The top cover of a delivery drone closes over battery and computer and carries the parachute pack. Origin: middle of the flat deck; x forward, y sideways, z up.

- Deck edge: x from -156 to 205; half-width 100 at the rear, 105 in the middle, 94 at x 170, 34 at the blunt nose.
- Deck bosses, 8 mm high, for screws: -112, ±86 and 140, ±66.
- Battery: x -142 to 83, 150 wide, top at z 45. It slides out rearward, and must not lift by more than 1 mm. Its two latch knobs, at -150, ±21, rise to z 42 when pulled, and the burst vent in its top, 16 across at x -124.5, y 0, must stay uncovered.
- Computer and air hood: x 105 to 186, up to 77 wide, 26.4 high. Its air leaves at the rear sides.
- Riser eyes, 22 wide, stand at ±58, ±105. Their feet pass in under the cover's wall, with their tops at z 3.5.
- Parachute: screws at ±58, ±30; its cover's at ±74, 0, which see 110 N at ejection. A plug that needs a 15 x 7 mm opening, on a 3 mm lead, comes down at 52, -16 and runs forward over the battery.
- Arming button: 12 mm, at 106, 52.
- Rain, sun, -15 to 45 °C; 500 a year.

Opening loads go to the eyes, so the cover can be a light shell: ASA for sun and rain, injection moulded with 1.5 mm walls. Thermoforming has cheaper tools but can't form the bosses and ribs.

The roof stands 49 mm above the deck, its inner face 2.5 mm above the battery. Two low ribs at y ±69 reduce that to 0.6 mm, near the pack's stiff edges. The 3 mm lead wouldn't fit in this gap, so it runs in a channel raised by 4 mm. The channel is open below, and the sliding battery could catch the lead, so a strip of polycarbonate tape, 19 x 0.25 mm, is stuck across it from x 38 to 88. The plug's slot is in the channel's top, above water lying on the roof. Four bosses, 7 mm high, lift the parachute clear of the channel, and two more take its cover.

The battery's mouth, the notches for the eyes and six air outlets all open toward the deck, so the mould needs no slides. Four wells lead the screws down to the deck's bosses. The sprue stands on the roof under the parachute, where its mark is hidden, and its stub is drilled away.

The model, in CadQuery:

```python
"""Canopy. Here z counts from the soles of the drone's feet: the deck, z 0 in the brief, lies at DECK_Z."""

import math
import cadquery as cq

DRAFT = 1  # outer faces of mouldings
CORE_DRAFT = 0.6  # bores, ribs and bosses
M3_CLEAR = 3.4
PILOT = 2.4  # for 2.9 thread-forming screws
HULL_PLAN = [(-158, 102, 18), (0, 108, 1500), (172, 102, 40), (207, 48, 45)]
WALL = 1.5
DECK_Z = 356
ROOF_Z = 405
CANOPY_ROWS = [(DECK_Z, 2, 2, 2), (369, 3.5, 3.5, 6), (383, 8, 7, 15), (394, 17, 13, 31), (401, 29, 20, 51), (ROOF_Z, 44, 29, 72)]
CANOPY_SCREWS = [(x, side * y) for x, y in ((-112, 86), (140, 66)) for side in (-1, 1)]
WELL_D, WELL_FLOOR = 6.8, 2  # screw wells
EYE_X = 58
EYE_SCREW_Y = 96.5
EYE_Y = 105
EYE_W = 22
EYE_T = 3
OUTLET_XS, OUTLET_SIZE = (-130, -116, -102), (10, 5)  # in the canopy's rim, on both sides
SWITCH_AT = (106, 52)
SWITCH_D = 12
CHUTE_SCREWS, CHUTE_EARS, CHUTE_BOSS = (116, 60), 148, 7
TRIGGER_AT = (52, -16)
TRIGGER_SLOT = (15, 7)
SPRUE_AT, SPRUE_BOSS, SPRUE_DRILL, DRILL_POINT = (20, 0, ROOF_Z + CHUTE_BOSS - 1.5), 6.4, 5, 118  # the sprue's boss ends below the pack, and a drill's point takes its stub away
CHANNEL_XS = (44, 102)
CHANNEL_H = 4
PACK_REAR = -142
PACK_L = 225
PACK_W = 150
PACK_HALF = 22
RUNNER_H = 1
HOLD_DOWN_Y = 69
HOLD_DOWN_GAP = 0.6
PACK_AT = (PACK_REAR + PACK_L / 2, 0, DECK_Z + RUNNER_H + PACK_HALF)


def tan(degrees):
    return math.tan(math.radians(degrees))


def polar(radius, degrees):
    return radius * math.cos(math.radians(degrees)), radius * math.sin(math.radians(degrees))


def grid(centre, pitch):
    return [(centre[0] + i * pitch[0] / 2, centre[1] + j * pitch[1] / 2) for i in (-1, 1) for j in (-1, 1)]


def mirrored(corners):
    """A whole outline from the corners of its left half, given from rear to front."""
    return [*corners, *((x, -y, r) for x, y, r in reversed(corners))][::-1]


def rounded(corners, z=0):
    """A wire through corners (x, y, radius)."""
    points, ends = [cq.Vector(x, y, z) for x, y, _ in corners], []
    for k, (point, (*_, radius)) in enumerate(zip(points, corners)):
        back, on = (points[k - 1] - point).normalized(), (points[(k + 1) % len(points)] - point).normalized()
        half = math.acos(back.dot(on)) / 2
        run = radius / math.tan(half)
        ends.append((point + back * run, point + (back + on).normalized() * (radius / math.sin(half) - radius), point + on * run))
    arcs = [cq.Edge.makeThreePointArc(*end) for end in ends if (end[0] - end[2]).Length > 1e-6]
    lines = [cq.Edge.makeLine(ends[k - 1][2], end[0]) for k, end in enumerate(ends) if (ends[k - 1][2] - end[0]).Length > 1e-6]
    return cq.Wire.assembleEdges(arcs + lines)


def between(rows, x):
    """The row at x, on curves that pass through the rows and never overshoot them."""
    x = min(max(x, rows[0][0]), rows[-1][0])
    k = min(sum(row[0] <= x for row in rows), len(rows) - 1) - 1
    rates = [[(v - u) / (b[0] - a[0]) for u, v in zip(a, b)] for a, b in zip(rows, rows[1:])]
    slopes = [rates[0], *([2 * p * q / (p + q) if p * q > 0 else 0 for p, q in zip(a, b)] for a, b in zip(rates, rates[1:])), rates[-1]]
    step = rows[k + 1][0] - rows[k][0]
    t = (x - rows[k][0]) / step
    return [(1 + 2 * t) * (1 - t) ** 2 * a + t * (1 - t) ** 2 * step * p + t * t * (3 - 2 * t) * b + t * t * (t - 1) * step * q
            for a, b, p, q in zip(rows[k], rows[k + 1], slopes[k], slopes[k + 1])][1:]


def skin(plan, rows, closed, wall=0):
    """A smooth body through plans at the rows' heights. closed: 1 if it has a roof, -1 a floor. With wall: the room inside, which runs past the rim."""
    rim, end = (rows[0][0], rows[-1][0])[::closed]
    rim, end, wires = rim - closed * bool(wall), end - closed * wall, []
    for k, share in enumerate((0, 0.05, 0.17, 0.34, 0.52, 0.68, 0.81, 0.91, 0.97, 1)):
        z = rim + (end - rim) * share
        tried = [[inset + run for inset in between(rows, z + closed * rise)] for run, rise in (polar(wall, a) for a in range(0, 91, 10))]
        slack = 0.03 * bool(wall) * (k < 2) * (2 - k)  # keeps the draft past the rim
        wires.append(plan(*(max(insets) - slack for insets in zip(*tried)), z))
    return cq.Workplane(obj=cq.Solid.makeLoft(wires))


def boss(d, height, at=(0, 0, 0), draft=CORE_DRAFT):
    """A drafted round boss or core pin, d across at its root; a negative height points down."""
    cone = cq.Solid.makeCone(d / 2, d / 2 - abs(height) * tan(draft), abs(height), cq.Vector(*at), cq.Vector(0, 0, math.copysign(1, height)))
    return cq.Workplane(obj=cone)


def rib(size, height, at, draft=CORE_DRAFT):
    """A drafted block, of that size at its root; a negative height points down."""
    less = 2 * abs(height) * tan(draft)
    return (
        cq.Workplane("XY", origin=at)
        .rect(*size)
        .workplane(offset=height)
        .rect(size[0] - less, size[1] - less)
        .loft(ruled=True)
    )


EYE_HOLES = grid((0, 0), (2 * EYE_X, 2 * EYE_SCREW_Y))


def hull_plan(rear, side, nose, z):
    moves = [(rear, side), (0, side), (-0.85 * nose, side), (-nose, side / 2)]
    return rounded(mirrored([(x + dx, y - dy, r) for (x, y, r), (dx, dy) in zip(HULL_PLAN, moves)]), z)


def canopy_body(wall=0):
    return skin(hull_plan, CANOPY_ROWS, 1, wall)


def wells(places, bottom, top):
    """Screw wells, open at top."""
    return [boss(WELL_D + abs(top - bottom) * 2 * tan(CORE_DRAFT), bottom - top, (x, y, top)) for x, y in places]


def well_walls(places, bottom, top, wall):
    return [boss(WELL_D + 2 * wall + abs(top - bottom) * 2 * tan(CORE_DRAFT), bottom - top, (x, y, top)) for x, y in places]


def channel_body(wall=0):
    """The roof's channel; with wall, the room in it."""
    start, end = CHANNEL_XS
    size = (end - start + 2 * (WALL - wall), TRIGGER_SLOT[1] + 0.6 + 2 * (WALL - wall))
    return rib(size, CHANNEL_H, ((start + end) / 2, TRIGGER_AT[1], ROOF_Z - wall), 3)


def canopy_notches():
    """Open toward the deck: the battery's mouth, the eyes' feet and the air's outlets."""
    mouth = rib((70, PACK_W + 3.4), ROOF_Z - DECK_Z + 2, (-143, 0, DECK_Z - 1), DRAFT)
    feet = [rib((EYE_W + 1.2, 16), EYE_T + 2.6, (x, math.copysign(EYE_Y, y), DECK_Z - 1), 3) for x, y in EYE_HOLES]
    return [mouth, *feet, *(rib((OUTLET_SIZE[0], 12), OUTLET_SIZE[1] + 1, (x, side * 101, DECK_Z - 1), 3) for x in OUTLET_XS for side in (-1, 1))]


CHUTE_BOSSES = [*grid((0, 0), CHUTE_SCREWS), (-CHUTE_EARS / 2, 0), (CHUTE_EARS / 2, 0)]
CANOPY_SEAT = DECK_Z + 8


def make_canopy():
    under = ROOF_Z - WALL
    canopy = canopy_body().cut(canopy_body(WALL))

    mid_wall = canopy_body(WALL / 2)
    for well in well_walls(CANOPY_SCREWS, CANOPY_SEAT, ROOF_Z, WALL):
        canopy = canopy.union(well.intersect(mid_wall))
    for side in (-1, 1):  # hold the battery down
        canopy = canopy.union(rib((180, 1.1), PACK_AT[2] + PACK_HALF + HOLD_DOWN_GAP - under, (-10, side * HOLD_DOWN_Y, under)))
    for x, y in CHUTE_BOSSES:
        canopy = canopy.union(boss(6, CHUTE_BOSS, (x, y, ROOF_Z)))

    canopy = canopy.union(boss(SPRUE_BOSS, SPRUE_AT[2] - ROOF_Z, (*SPRUE_AT[:2], ROOF_Z), 2))
    drill_point = cq.Solid.makeCone(SPRUE_DRILL / 2, 0, SPRUE_DRILL / 2 / tan(DRILL_POINT / 2), cq.Vector(*SPRUE_AT), cq.Vector(0, 0, -1))
    canopy = canopy.cut(cq.Workplane(obj=drill_point))

    for tool in wells(CANOPY_SCREWS, CANOPY_SEAT + WELL_FLOOR, ROOF_Z + 1) + canopy_notches():
        canopy = canopy.cut(tool)

    screw_holes = (
        cq.Workplane("XY", origin=(0, 0, CANOPY_SEAT))
        .pushPoints(CANOPY_SCREWS)
        .circle(M3_CLEAR / 2)
        .extrude(1.5 * WELL_FLOOR, both=True)
    )
    pilots = cq.Workplane("XY", origin=(0, 0, under)).pushPoints(CHUTE_BOSSES).circle(PILOT / 2).extrude(10)
    switch_hole = cq.Workplane("XY", origin=(*SWITCH_AT, ROOF_Z)).circle(SWITCH_D / 2 + 0.1).extrude(1.5 * WALL, both=True)
    canopy = canopy.cut(screw_holes).cut(pilots).cut(switch_hole)

    canopy = canopy.union(channel_body()).cut(channel_body(WALL))
    # up here no rain reaches the trigger's slot
    trigger_slot = cq.Workplane("XY", origin=(*TRIGGER_AT, under + CHANNEL_H)).slot2D(*TRIGGER_SLOT).extrude(WALL)
    return canopy.cut(trigger_slot)


result = make_canopy()
```
